All lines of a floor-standing industrial robot plug in at the back of its cast base. We need the panel that carries the fittings and closes the opening. Positions are from the opening's centre, seen from outside.

- Opening 488 × 166 mm in a flat milled face of 518 × 202 mm.
- Seven M6 threads in that face: ±240/±91, ±100/+91 and 0/−91.
- Two power sockets: flange 43 × 140, body 34 × 111, four M4 screws at 32 × 130.
- Two signal sockets: flange 43 × 93, body 34 × 64, four M4 screws at 32 × 83.
- A battery holder: flange 104 × 100, body 77 × 77, two M4 screws 92 apart.
- Two M16 air unions, held by nuts behind and fitted before the panel goes on, and an M6 earth stud.
- Sockets and battery holder are changed from outside, with no access behind.
- IP54; 400 a year.

Since nobody can hold a nut behind the panel, the sheet itself must take the socket screws. I use 4.76 mm mild steel: an M4 thread gets almost seven turns in it, where a 2 mm sheet would give fewer than three. The earth stud has its own M6 thread.

The plate is 516 × 196 mm, laser-cut flat, with no bends. Windows are 1 mm larger than the socket and battery bodies, and the union holes are 16.5 mm. The two power sockets sit side by side at the left, 64 mm apart, which leaves 21 mm between their flanges. The battery holder is near the middle, with a signal socket on each side, and the air unions are near the right edge.

Seven 6.6 mm holes match the base. The panel is bedded in flange sealant, which fills what a flat sheet leaves open between widely spaced screws.

The part in CadQuery (millimetres):

```python
"""Connector panel."""

import cadquery as cq


def corners(u, v):
    return [(u, v), (-u, v), (-u, -v), (u, -v)]


CLEARANCE = {6: 6.6}
PANEL_SIZE = (516, 196)
PANEL_SHEET = 4.76
PANEL_SCREWS = corners(240, 91) + [(100, 91), (-100, 91), (0, -91)]
# Each socket: screw spacing, window size
POWER_SOCKETS, POWER_SOCKET = [(-212, -9), (-148, -9)], ((32, 130), (35, 112))
SIGNAL_SOCKETS, SIGNAL_SOCKET = [(-87, -32), (150, -36)], ((32, 83), (35, 65))
BATTERY_AT = (0, -12)
UNIONS, UNION, EARTH_AT = [(200, -14), (200, -54)], 16, (82, -22)


def socket_screws(places, size):
    return [(u + a, v + b) for u, v in places for a, b in corners(size[0][0] / 2, size[0][1] / 2)]


def windows(places, length, width, radius):
    return (
        cq.Workplane("XY")
        .pushPoints(places)
        .rect(length, width)
        .extrude(PANEL_SHEET)
        .edges("|Z")
        .fillet(radius)
    )


SOCKET_SCREWS = socket_screws(POWER_SOCKETS, POWER_SOCKET) + socket_screws(SIGNAL_SOCKETS, SIGNAL_SOCKET)
BATTERY_SCREWS = [(BATTERY_AT[0] + s * 46, BATTERY_AT[1]) for s in (1, -1)]

plate = (
    cq.Workplane("XY")
    .box(*PANEL_SIZE, PANEL_SHEET, centered=(True, True, False))
    .edges("|Z")
    .fillet(6)
    .cut(windows(POWER_SOCKETS, *POWER_SOCKET[1], 3))
    .cut(windows(SIGNAL_SOCKETS, *SIGNAL_SOCKET[1], 3))
    .cut(windows([BATTERY_AT], 78, 78, 16))
)

result = (
    plate.faces(">Z")
    .workplane(origin=(0, 0, 0))
    .pushPoints(PANEL_SCREWS)
    .hole(CLEARANCE[6])
    .pushPoints(UNIONS)
    .hole(UNION + 0.5)
    # Tapped holes, at their thread diameters
    .pushPoints(SOCKET_SCREWS + BATTERY_SCREWS)
    .hole(4)
    .pushPoints([EARTH_AT])
    .hole(6)
)
```
